We need the removable liner of a delivery robot's cargo bay. It carries 30 kg of parcels or hot meals, holds at least 40 litres, and staff lift it out by hand to wash it or to reach a hatch below.

Datum: top of the hatch, at the middle of the bay; x across, y to the rear.
- It passes through an opening of 344 × 461 mm, corner radius 30 mm, whose top edge is 359 mm up.
- An upright metal rim continues the opening's edge for another 15.9 mm. The shut lid is 379 mm up.
- Six screw heads, 9.5 mm across and 2.75 mm high, stand on the hatch at x = ±135 and y = -192.5, -19.5 and 153.5.

Spilled soup and rain from the rim must not run down outside the liner. It shouldn't slide about on a ramp. One per robot, 500 a year.

Foam suits a liner that is lifted by hand: it is light, keeps meals warm and gives a little under parcels. It is pressed in a shut mould.

The walls are 10 mm thick and the floor 13 mm. They lean 1.5°, both to leave the mould and to drop easily into the bay, with 1.5 mm of room at the opening. Inside that leaves about 46 litres.

Above the opening the wall thins to a lip 3 mm thick and 15 mm high. It is 2.5 mm larger all round than the metal rim, so it presses on it and spills run inward, even when the tub has shifted. It ends below the lid.

Six pockets in the floor, 3.2 mm deep, drop over the screw heads and locate the tub on ramps. They leave about 1.7 mm of play round the heads, so a loaded tub can shift 1.5 mm, until its wall meets the opening's edge. A lip only 0.8 mm larger than the metal rim would then stand 0.7 mm off it on the other side, and water could run down outside. At 2.5 mm it still presses by 1 mm there, and on the near side the soft lip bends in by 4 mm. For lifting, each side wall has a recess inside, 90 × 30 mm and about 7 mm deep. These are undercuts, but the soft wall springs off the mould's core.

The part in CadQuery (millimetres):

```python
"""Tub."""

from math import radians, tan
import cadquery as cq

DRIVE_Y = 8
RING_Z = 619.5
DRAFT = tan(radians(1.5))
LEDGE_Z = 256
THIN = 2.28
DECK_Z = LEDGE_Z + THIN
TUB_Z = DECK_Z + THIN
DECK_SCREW_X = 135
HATCH_SCREWS_Y = [DRIVE_Y + 173 * k for k in (-1, 0, 1)]
HATCH_SCREWS = [(s * DECK_SCREW_X, y) for s in (-1, 1) for y in HATCH_SCREWS_Y]
BAY, BAY_R = (172, -203, 258), 30  # the opening under the lid: half width, front, rear
TUB_WALL, TUB_FLOOR, TUB_GAP, TUB_POCKET = 10, 13, 1.5, (12, 3.2)
TUB_LIP, TUB_SQUEEZE, TUB_GRIP = (3, 15), 2.5, (90, 30, 7)  # thickness and height; 1.5 for the tub's play and 1 to press; length, height and depth of a grip


def bay(z, inset=0.0):
    """The bay's outline at height z, drawn in by inset."""
    return (
        cq.Sketch()
        .rect(2 * (BAY[0] - inset), BAY[2] - BAY[1] - 2 * inset)
        .vertices()
        .fillet(BAY_R - inset)
        .reset()
        .moved(cq.Location((0, (BAY[1] + BAY[2]) / 2, z)))
    )


def taper(*sections):
    """A ruled loft through the sections."""
    return cq.Workplane("XY").placeSketch(*sections).loft(ruled=True)


TUB_H = RING_Z - TUB_Z


def tub_grips():
    """A recess for the fingers inside each side wall."""
    long, high, deep = TUB_GRIP
    y, z, face = (BAY[1] + BAY[2]) / 2, TUB_H - high, BAY[0] - TUB_GAP - TUB_WALL
    return [
        cq.Workplane("YZ", origin=(s * (face - 3), y, z))
        .rect(long, high)
        .extrude(s * (deep + 2))
        .edges("|X")
        .fillet(10)
        for s in (-1, 1)
    ]


def make_tub():
    """Lifts out through the bay's opening, for cleaning and to reach the hatch. Its rim thins to a lip that presses on the coaming, so spills run inward.
    z = 0 is the top of the hatch; the middle of the bay lies at x = 0, y = 27.5."""
    inside, (lip, rim) = TUB_GAP + TUB_WALL, TUB_LIP
    tub = (
        taper(bay(0, TUB_GAP + TUB_H * DRAFT), bay(TUB_H, TUB_GAP), bay(TUB_H + rim, -TUB_SQUEEZE))
        .faces("<Z")
        .edges()
        .fillet(TUB_WALL + 4)
    )
    room = (
        taper(
            bay(TUB_FLOOR, inside + (TUB_H - TUB_FLOOR) * DRAFT),
            bay(TUB_H, inside),
            bay(TUB_H + rim, lip - TUB_SQUEEZE),
        )
        .faces("<Z")
        .edges()
        .fillet(8)
    )
    tub = tub.cut(room)
    for grip in tub_grips():
        tub = tub.cut(grip)
    # the screws' heads locate it
    pocket = cq.Solid.makeCone(TUB_POCKET[0] / 2 + 0.5, TUB_POCKET[0] / 2, TUB_POCKET[1])
    pockets = cq.Workplane("XY").pushPoints(HATCH_SCREWS).eachpoint(lambda loc: pocket.moved(loc))
    return tub.cut(pockets)


result = make_tub()
```
